The outlet stack of a fume collector ends in four bare sheet edges, 2 thick, at 3,385 above the floor. The long walls are free to flutter there, and fitters working on the ducts nearby put their hands on the edge. It needs a finish.

The stack is 270 x 670 outside and its top is level. 6,900 m³/h of clean air blows straight up out of it. The fan has 2,500 Pa in all, so keep the velocity pressure in the outlet to 100 Pa. Nothing may stand out past the stack's outside faces, since the collector is moved by truck through doorways. The number is 40 a year.

The edge needs stiffness sideways and a surface that does not cut. A flat frame laid on top gives both: seen from above it is a strip on edge to any wall that wants to move in or out. It is laser cut from 2 mm S235, the same thickness as the walls, so the weld heats both alike.

Outside it is 270 x 670, flush with the stack, with corners of 4. The strip is 15 wide, so it reaches 13 inward past the wall. That leaves an outlet of 240 x 640, or 0.154 m². The air leaves at 12.5 m/s, which is 94 Pa of velocity pressure and just within the allowance. A strip 20 wide would take 105 Pa.

All edges are brushed after cutting, which breaks them by 0.3 for the fitters' hands. Folding the walls themselves inward would have needed four matched corners.

The part in build123d (millimetres):

```python
"""Stack rim. The origin is the middle of the stack's top: z = 0 is the rim's underside, 3,385 above the floor."""

from build123d import *

CASING_T = 2
FAN_BOX_X = 540
FAN_BOX_D = 670
STACK_X = 810
STACK_RIM = 15
CUT = Mode.SUBTRACT
CENTRE = ((0, 0),)


def slab(sketch, zs, on=Plane.XY, mode=Mode.ADD, taper=0):
    extrude(on.offset(zs[0]) * sketch, amount=abs(zs[1] - zs[0]), dir=on.z_dir * (1 if zs[1] > zs[0] else -1), taper=taper, mode=mode)


def oblong(w, h, radius=0, at=CENTRE):
    with BuildSketch(mode=Mode.PRIVATE) as s:
        with Locations(*at):
            RectangleRounded(w, h, radius) if radius else Rectangle(w, h)
    return s.sketch


with BuildPart() as p:
    slab(oblong(STACK_X - FAN_BOX_X, FAN_BOX_D, 2 * CASING_T), (0, CASING_T))
    slab(oblong(STACK_X - FAN_BOX_X - 2 * STACK_RIM, FAN_BOX_D - 2 * STACK_RIM, 5), (0, CASING_T), mode=CUT)

result = p.part
```
